- Closes the hollow of a back rail where the rail enters a plastic housing with electrics inside, so that rain and sweat can't run down into it.
- One on each side of the suit, the sites being mirror images; 300 a year.
- Datum: x outward from the spine, y up from the hip axis, z rearward from the rail's front face.
- Rail: a channel open outward. Inner faces at x 27, z 2 and z 21.3, inside bends of radius 2. Here the front flange runs out to x 67, the rear one, 2 thick, only to x 43.
- Housing: top wall from y 274 to 276, with a notch for the rail that ends at x 44.8 at the rear and 46.2 in front, and reaches back to z 23.8.
- A screw column of the housing starts at x 51.
- A 2.9 mm tapping screw comes from the front through the rail at (38, 268).
- Bedded in sealant; carries no load.

This is a block that fills the channel, 19.1 mm thick in a gap of 19.3, so sealant has 0.2 mm to fill behind it. Sintered PA12 suits 300 small blocks a year without a mould, and sweat doesn't harm it.

Seen from the front the block is stepped. A neck out to x 44.4 passes up through the housing's notch to y 277. Below y 272.5 a shoulder widens to x 49, so it laps about 3 to 4 mm behind the wall beside the notch. Water would have to turn a corner through sealant there. Behind the block it would not: between the edge of the rail's rear flange and the notch's side a gap of about 1.8 by 2.7 mm runs straight down, and so does a slit of 0.5 mm all along the flange's back. Sealant alone closes them, so both must be filled when the housing goes on. The shoulder still clears the screw column by 2 mm.

Both edges at the web are rounded by 2.2 mm, a little more than the rail's bends, and the 2.3 mm screw hole goes right through. Turned over, the same piece therefore fits the other side.

CAD program (OpenSCAD, mm):

```openscad
// Rail plug. Bedded in sealant; its shoulder laps behind the housing's notch. Turned over, it serves the left side.
//
// x and y are the brief's; z = 0 is the plug's front face, which lies at the brief's z 2.

$fn = 96;
eps = 0.01;

SHEET_T = 2;
RAIL_X = 25;
RAIL_BEND_R = 2;
RAIL_GAP = 19.3;
// shuts the channel where it enters the housing
RAIL_PLUG_SCREW = [38, 268];
RAIL_PLUG_YS = [262, 272.5, 277];
RAIL_PLUG_XS = [44.4, 49];
TAPPING_HOLE = 2.3;

RAIL_PLUG_T = RAIL_GAP - 0.2;

web = RAIL_X + SHEET_T + 0.1;
neck = RAIL_PLUG_XS[0];
shoulder = RAIL_PLUG_XS[1];
low = RAIL_PLUG_YS[0];
step = RAIL_PLUG_YS[1];
top = RAIL_PLUG_YS[2];

// The stepped outline, seen from the front.
module plan() {
    polygon([
        [web - eps, low], [shoulder, low], [shoulder, step],
        [neck, step], [neck, top], [web - eps, top]
    ]);
}

// The section across the rail, rounded to sit in its bends.
module section() {
    r = RAIL_BEND_R + 0.2;
    hull() {
        for (z = [r, RAIL_PLUG_T - r])
            translate([web + r, z]) circle(r);
        translate([web + r, 0])
            square([shoulder - web - r + eps, RAIL_PLUG_T]);
    }
}

module plug() {
    difference() {
        intersection() {
            translate([0, 0, -eps])
                linear_extrude(RAIL_PLUG_T + 2 * eps) plan();
            translate([0, top + eps, 0]) rotate([90, 0, 0])
                linear_extrude(top - low + 2 * eps) section();
        }
        translate([RAIL_PLUG_SCREW[0], RAIL_PLUG_SCREW[1], -eps])
            cylinder(d = TAPPING_HOLE, h = RAIL_PLUG_T + 2 * eps);
    }
}

plug();
```
